Between the first and second ports of a module cage stands a wall that both neighbours share. Sizes in mm; y from the mouth, z from 2.05 under the board's top.

- Port pitch 19, ports 18.75 wide, modules 18.35.
- Floor's upper face z 2.55, roof's underside z 11.45; both plates 0.25 thick. The floor ends at y 42.6.
- Slots for fastening: roof y 8.3, 10.1, 32, 56; floor y 8.3, 10.1, 24.1, 37.6; each 1.4 long, and 0.55 wide to leave room for a bend: to the left at roof y 8.3 and 32 and at floor y 10.1 and 37.6, to the right at the others.
- Plated board holes 1.05 ±0.05 at y 12.9, 21.9, 30.9, 39.9, 50.6; board at least 1.57 thick. Over the first four, the floor has slots 1.9 long and 0.35 wide for the pins' shoulders.
- It latches the right-hand module at z 8.28 and the left-hand one at z 5.73, both at y 17.7. Each pulls forward with 62.5 N, possibly together.
- Rear wall from y 60.2 to 60.45, notched up to z 3.25; the divider must hold it.
- Grounding-spring tails enter the wall at y 7.9 to 8.8, z 7 and 7 ±2.85.
- Yearly need: 100,000.

A pitch of 19 less a port of 18.75 leaves 0.25 for the wall, so that is the strip. Half-hard nickel silver suits it, stamped in a progressive die.

Two flaps are lanced from it, one leaning each way by 5°. They are 7 long and 2.3 wide. As hinged struts they buckle at π²EI/L² = 75 N, against 62.5 N. A centred module bends them by 0.41, which gives 3Etδ/2L² = 392 MPa; soft strip would set. A module hard against the wall, with only the 0.05 grounding spring between, bends its flap by 0.56, which gives 536 MPa. That is 1.25 times half-hard's yield of about 430 MPa, but under the 1.5 times at which a flat section yields right through: the root sets by a few hundredths at most, of a reach of 0.61.

Five needle-eye pins, about 1.2 wide over the eye, squeeze into the holes. If both modules are pulled, they share 125 N with eight tabs through roof and floor. The tabs taper so that they find their slots, and are bent over to alternate sides.

At the back, a claw passes under the rear wall through its notch and rises behind it to z 4.2, so the wall can't spring away.

The part in FreeCAD (millimetres):

```python
"""Left divider."""

import math
import FreeCAD as App
import Part
from FreeCAD import Vector

T, SLIT, CORNER = 0.25, 0.25, 0.4  # strip, cut round a tongue, outline radius
R, REAR_R = 0.25, 0.4  # inner bend radii: of this part, and of the fold from roof to rear wall, which the top corner clears
PORT_H = 8.9
LENGTH, BOARD = 60.2, 2.05  # to the rear wall; seating plane
FLOOR = BOARD + 2 * T  # the bottom plate lies on the dividers' bent tabs, and these on the board
CEILING, MID = FLOOR + PORT_H, FLOOR + PORT_H / 2
BACK = LENGTH + T
SIDES = (-1, 1)
POSTS = 47.5
PINS = [POSTS - d for d in (34.6, 25.6, 16.6, 7.6, -3.1)]  # the board's holes, measured from the connector's posts at y 47.5
PIN_W, PIN_NECK, PIN_TIP, EYE_W, EYE_L, EYE_Z = 1.3, 0.9, 0.6, 0.45, 1.3, 1.1  # 1.2 wide once rounded
SHOULDER = 1.8
PAD = 4
HEM = BOARD + 0.2
LATCH_TIP, LATCH_W, LATCH_ANGLE = 17.7, 2.3, 5  # full width to the tip, as a pull on the module loads it as a strut
LATCH_L = 7
LATCH_OFF = (LATCH_W + SLIT) / 2
FLOOR_END = 42.6  # open behind for the connectors
TAB_W, TAB_FLAT, TAB_TIP = 1.3, 0.4, (0.5, 0.7)  # the tip tapers: length, end width
ROOF_TABS = list(zip((8.3, 10.1, 32, 56), SIDES * 2))  # y, and the side to which it is bent
FLOOR_TABS = list(zip((8.3, 10.1, 24.1, 37.6), SIDES[::-1] * 2))
NOTCH_Z, CLAW_W, CLAW_TOP = 3.2, 0.8, 4.2  # a claw passes a notch of the rear wall and rises behind it
SIDE_FINGERS = (3, 2.85)
TAIL_Y = 7.9
TAIL_SLOT_L = 1.7
TAIL_SLOT_W = 1


def frame(origin, along, toward):
    """The place of a strip that runs along one way and bends toward another."""
    return App.Placement(origin, App.Rotation(along, toward, along.cross(toward)))


def strip(angle, flat, width, tip=None):
    """A bend and a flat: along +x, bending toward +y. It may end in a taper: length, end width."""
    turn = math.radians(angle)

    def on_bend(radius, a):
        return Vector(radius * math.sin(a), R + T / 2 - radius * math.cos(a), -width / 2)

    way = Vector(math.cos(turn), math.sin(turn), 0)
    outer = [on_bend(R + T, a) for a in (0, turn / 2, turn)]
    inner = [on_bend(R, a) for a in (turn, turn / 2, 0)]
    outer_end = outer[-1] + way * flat
    inner_end = inner[0] + way * flat
    profile = Part.Wire([
        Part.Arc(*outer).toShape(),
        Part.LineSegment(outer[-1], outer_end).toShape(),
        Part.LineSegment(outer_end, inner_end).toShape(),
        Part.LineSegment(inner_end, inner[0]).toShape(),
        Part.Arc(*inner).toShape(),
        Part.LineSegment(inner[-1], outer[0]).toShape(),
    ])
    part = Part.Face(profile).extrude(Vector(0, 0, width))
    if tip:
        taper = Part.makePolygon([
            outer_end,
            outer_end + way * tip[0] + Vector(0, 0, (width - tip[1]) / 2),
            outer_end + way * tip[0] + Vector(0, 0, (width + tip[1]) / 2),
            outer_end + Vector(0, 0, width),
            outer_end,
        ])
        part = part.fuse(Part.Face(taper).extrude(inner_end - outer_end)).removeSplitter()
    return part


def finger_places(count, pitch):
    return [(i - (count - 1) / 2) * pitch for i in range(count)]


def plate(outline):
    """A flat piece of the wall, from its y, z corners."""
    points = [Vector(-T / 2, y, z) for y, z in outline]
    return Part.Face(Part.makePolygon(points + points[:1])).extrude(Vector(T, 0, 0))


def edges_through(shape):
    """The edges that run through the thickness of the wall."""
    return [e for e in shape.Edges if e.BoundBox.XLength > T / 2]


wall = plate([
    (0, FLOOR), (FLOOR_END + SLIT, FLOOR), (FLOOR_END + SLIT, HEM), (LENGTH, HEM),
    (LENGTH, CEILING - REAR_R), (LENGTH - REAR_R, CEILING), (0, CEILING),
])

# Shoulders and needle's-eye pins under the wall
half = [(PIN_NECK / 2, BOARD), (PIN_W / 2, BOARD / 2), (PIN_TIP / 2, 0)]
pin = plate([*half[::-1], *[(-y, z) for y, z in half]])
pin = pin.makeFillet(PIN_W, [e for e in edges_through(pin) if abs(e.CenterOfMass.z - BOARD / 2) < 0.001])
pin = pin.makeFillet(PIN_TIP / 2, [e for e in edges_through(pin) if abs(e.CenterOfMass.z) < 0.001])

eye_r = EYE_W / 2
low, high = EYE_Z - EYE_L / 2 + eye_r, EYE_Z + EYE_L / 2 - eye_r
eye = Part.Wire([
    Part.LineSegment(Vector(-T / 2, eye_r, low), Vector(-T / 2, eye_r, high)).toShape(),
    Part.Arc(Vector(-T / 2, eye_r, high), Vector(-T / 2, 0, high + eye_r), Vector(-T / 2, -eye_r, high)).toShape(),
    Part.LineSegment(Vector(-T / 2, -eye_r, high), Vector(-T / 2, -eye_r, low)).toShape(),
    Part.Arc(Vector(-T / 2, -eye_r, low), Vector(-T / 2, 0, low - eye_r), Vector(-T / 2, eye_r, low)).toShape(),
])
pin = pin.cut(Part.Face(eye).extrude(Vector(T, 0, 0)))

for y in PINS:
    top = PAD if y > FLOOR_END else SHOULDER
    shoulder = plate([
        (y - SHOULDER / 2, BOARD), (y + SHOULDER / 2, BOARD),
        (y + top / 2, FLOOR + R), (y - top / 2, FLOOR + R),
    ])
    wall = wall.fuse(shoulder).fuse(pin.translated(Vector(0, y, 0)))

# Claw
wall = wall.fuse(plate([
    (LENGTH - CLAW_W, HEM), (LENGTH, BOARD), (BACK + CLAW_W, BOARD), (BACK + CLAW_W, CLAW_TOP),
    (BACK + SLIT, CLAW_TOP), (BACK, CLAW_TOP - 2 * SLIT), (BACK, NOTCH_Z), (LENGTH, NOTCH_Z),
]))

# Tail slots
for dz in finger_places(*SIDE_FINGERS):
    slot = Part.makeBox(T, TAIL_SLOT_L, TAIL_SLOT_W, Vector(-T / 2, TAIL_Y, MID + dz - TAIL_SLOT_W / 2))
    wall = wall.cut(slot.makeFillet(CORNER / 2, edges_through(slot)))

# Latch flaps, cut free on three sides, with round ends to the slits, and bent
latches = [
    frame(Vector(0, LATCH_TIP - LATCH_L, MID + lean * LATCH_OFF), Vector(0, 1, 0), Vector(lean, 0, 0))
    for lean in SIDES
]
opening = Part.makeBox(LATCH_L + SLIT, 2 * T, LATCH_W + 2 * SLIT, Vector(0, -T, -LATCH_W / 2 - SLIT))
opening = opening.multiFuse([
    Part.makeCylinder(SLIT / 2, 2 * T, Vector(0, -T, side * (LATCH_W + SLIT) / 2), Vector(0, 1, 0))
    for side in SIDES
]).removeSplitter()
tongue = strip(LATCH_ANGLE, LATCH_L - math.radians(LATCH_ANGLE) * (R + T / 2), LATCH_W)
for place in latches:
    wall = wall.cut(opening.transformed(place.toMatrix()))
for place in latches:
    wall = wall.fuse(tongue.transformed(place.toMatrix()))

# Bent tabs
tab = strip(90, TAB_FLAT, TAB_W, tip=TAB_TIP)
for z, way, tabs in ((CEILING, 1, ROOF_TABS), (FLOOR, -1, FLOOR_TABS)):
    for y, side in tabs:
        place = frame(Vector(0, y, z), Vector(0, 0, way), Vector(side, 0, 0))
        wall = wall.fuse(tab.transformed(place.toMatrix()))

result = wall.removeSplitter()
Part.show(result)
```
